This spindle hangs the turning head of an overhead manipulator from its fixed hub and feeds it with air; 60 are needed a year. Heights are from the mounting face, downward. Two taper roller bearings 60 × 95 × 23, back to back, fill 69 to 92 mm and 145 to 168 mm; M60 × 2 slotted nuts preload them from above, over a washer with an 8 mm wide tab. An 80 mm lip seal runs at 171 to 181 mm, and a brake disc with a 112.5 mm bore ends at 194 mm.

Below it, two head plates with inner faces 80 mm apart slide on from underneath, until their tops stand at 199 mm. Each has M12 screws on the axis at 215, 302 and 389 mm, and 8 mm pins 15 mm beside the first and last. A G1/2 air union enters at 44 mm, and a G1/2 elbow leaves at the bottom. The load is 2,000 N m of bending, 1.8 kN of weight and, when the brake acts, 3.6 kN sideways at 191 mm.

Bending governs, and it peaks where the lower bearing sits. A 60 mm journal with a 19.1 mm air bore has 21,000 mm³, so 2,000 N m gives 95 MPa. 42CrMo4 carries that with a wide margin. The bore is the tapping size of G1/2, so one drill size serves the bore and both ports.

The piece is turned from bar, then milled, and its seats are ground. Its diameters grow downward from the nuts, so it passes up through the hub from below.

The lower part is Ø90 with two flats 79.9 mm apart, which lets the plates slide on with 0.1 mm of play. On Ø90 each flat is 41 mm wide, enough for a pin 15 mm off centre. A 7 mm chamfer at the foot leads the head on. The screw holes stop 7 mm short of the air bore.

Between the screws the spindle is waisted to Ø62. Even with the whole moment there, the stress would be 86 MPa. R 3 rounds the waist's corners.

The model, in CadQuery:

```python
"""Main spindle."""

import math
import cadquery as cq

G18, G38, G12 = 9.73, 16.66, 20.96  # ISO 228 pipe threads G1/8, G3/8, G1/2
PITCH = {3: 0.5, 4: 0.7, 5: 0.8, 6: 1, 8: 1.25, 10: 1.5, 12: 1.75, G18: 0.907, G38: 1.337, G12: 1.814}
CORE = {3: 2.5, 4: 3.3, 5: 4.2, 6: 5, 8: 6.8, 10: 8.5, 12: 10.2, G18: 8.8, G38: 15.25, G12: 19.1}
WAIST_R = 3  # the inside corners of a turned waist
TAPER_PRESS = 0.04
MAIN_BORE = 60
MAIN_T = 23
MAIN_UPPER_Z = -92
MAIN_LOWER_Z = -145
SEAL_D = 80
SEAL_Z = -171
SPINDLE_TOP, SPINDLE_END, SPINDLE_D, SPINDLE_COLLAR_Z = -44, -408, 90, -195
MAIN_NUT = (60, 2, 80, 11, 1.5, 8)  # KM12 and MB12: thread, pitch, outside, height, washer, keyway
KEYWAY_DEPTH, THREAD_RELIEF = 2.5, 5
PORT_DEPTH = 14
CHEEK_T = 10
CHEEK_GAP = 80
CHEEK_TOP = -199
CHEEK_SCREW_Z = (-215, -302, -389)
CHEEK_SCREW_DEPTH, SPINDLE_LAND, SPINDLE_WAIST_D = 18, 36, 62  # the spindle is waisted between its screws
SPINDLE_FLATS, SPINDLE_LEAD = CHEEK_GAP - 0.1, 7  # the welded head slides on over the lead-in
CHEEK_DOWELS = [(15, z) for z in CHEEK_SCREW_Z[::2]]  # spring pins in drilled holes back the screws against the arm's moment
CHEEK_DOWEL_D = 8
CHEEK_DOWEL_HOLE = 13


def broken(steps):
    """The line through (diameter, z) or (diameter, z, chamfer) corners, with the chamfers cut."""
    line = []
    for k, (d, z, *edge) in enumerate(steps):
        for other in ((k - 1, k + 1) if edge else ()):
            d1, z1 = steps[other][:2]
            f = edge[0] / math.hypot((d1 - d) / 2, z1 - z)
            line.append((d + f * (d1 - d), z + f * (z1 - z)))
        if not edge:
            line.append((d, z))
    return line


def half_section(steps):
    """The section of a turned piece, to be revolved about z."""
    return cq.Workplane("XZ").polyline([(d / 2, z) for d, z in broken(steps)]).close()


def rings(body, d):
    """The circular edges of one diameter."""
    return body.edges("%CIRCLE").filter(lambda edge: abs(2 * edge.radius() - d) < 0.01)


def tapped(holes, d, depth, side):
    """Blind tapped holes at the given points; the drill goes three pitches deeper."""
    thread = holes.circle(d / 2).extrude(side * depth, combine=False)
    drill = holes.circle(CORE[d] / 2).extrude(side * (depth + 3 * PITCH[d]), combine=False)
    return thread.union(drill)


CONE_SEAT = MAIN_BORE + TAPER_PRESS


def nut_thread(nut, top, end):
    """The steps of a spindle's threaded end, with its relief."""
    d, pitch = nut[:2]
    return [(d, top, pitch), (d, end), (d - 1.5 * pitch, end), (d - 1.5 * pitch, end - THREAD_RELIEF), (d, end - THREAD_RELIEF)]


def keyway(nut, top, end):
    """The slot for a tab washer's inner tab, on the +y side."""
    return (
        cq.Workplane("XZ", origin=(0, nut[0] / 2 + KEYWAY_DEPTH, top))
        .slot2D(2 * (top - end) + nut[5], nut[5], 90)
        .extrude(2 * KEYWAY_DEPTH)
    )


MAIN_NUT_Z, MAIN_CONE_Z = MAIN_UPPER_Z + MAIN_T, MAIN_LOWER_Z - MAIN_T
MAIN_THREAD_END = MAIN_NUT_Z - 2
SPINDLE_SHOULDER_D, WAIST_RAMP = 72, (SPINDLE_D - SPINDLE_WAIST_D) / 2
SPINDLE_WAISTS = [step for a, b in zip(CHEEK_SCREW_Z, CHEEK_SCREW_Z[1:]) for top, foot in [(a - SPINDLE_LAND / 2, b + SPINDLE_LAND / 2)]
                  for step in ((SPINDLE_D, top), (SPINDLE_WAIST_D, top - WAIST_RAMP), (SPINDLE_WAIST_D, foot + WAIST_RAMP), (SPINDLE_D, foot))]
SPINDLE_STEPS = [(MAIN_BORE, MAIN_LOWER_Z + 2), (CONE_SEAT, MAIN_LOWER_Z), (CONE_SEAT, MAIN_CONE_Z), (SPINDLE_SHOULDER_D, MAIN_CONE_Z), (SPINDLE_SHOULDER_D, SEAL_Z + 1.5), (SEAL_D - 3, SEAL_Z + 1.5), (SEAL_D, SEAL_Z - 1.5), (SEAL_D, SPINDLE_COLLAR_Z),
                 (SPINDLE_D, SPINDLE_COLLAR_Z, 1), *SPINDLE_WAISTS, (SPINDLE_D, SPINDLE_END, SPINDLE_LEAD)]

spindle = half_section(
    [(CORE[G12], SPINDLE_TOP), *nut_thread(MAIN_NUT, SPINDLE_TOP, MAIN_THREAD_END), *SPINDLE_STEPS, (CORE[G12], SPINDLE_END)]
).revolve(360, (0, 0, 0), (0, 1, 0))
spindle = rings(spindle, SPINDLE_WAIST_D).fillet(WAIST_R)
for z, depth in ((SPINDLE_TOP, -PORT_DEPTH), (SPINDLE_END, PORT_DEPTH)):  # the air passage's two ports
    spindle = spindle.cut(cq.Workplane("XY", origin=(0, 0, z)).circle(G12 / 2).extrude(depth))
spindle = spindle.cut(keyway(MAIN_NUT, SPINDLE_TOP, MAIN_THREAD_END))
for side in (-1, 1):  # flats for the cheeks
    spindle = spindle.cut(
        cq.Workplane("XY", origin=(0, side * (SPINDLE_FLATS / 2 + CHEEK_T), CHEEK_TOP))
        .rect(SPINDLE_D, 2 * CHEEK_T)
        .extrude(SPINDLE_END)
    )
    flat = cq.Workplane("XZ", origin=(0, side * SPINDLE_FLATS / 2, 0))
    screws = flat.pushPoints([(0, z) for z in CHEEK_SCREW_Z])
    spindle = spindle.cut(tapped(screws, 12, CHEEK_SCREW_DEPTH, side))
    dowels = flat.pushPoints(CHEEK_DOWELS).circle(CHEEK_DOWEL_D / 2).extrude(side * CHEEK_DOWEL_HOLE, combine=False)
    spindle = spindle.cut(dowels)

result = spindle
```
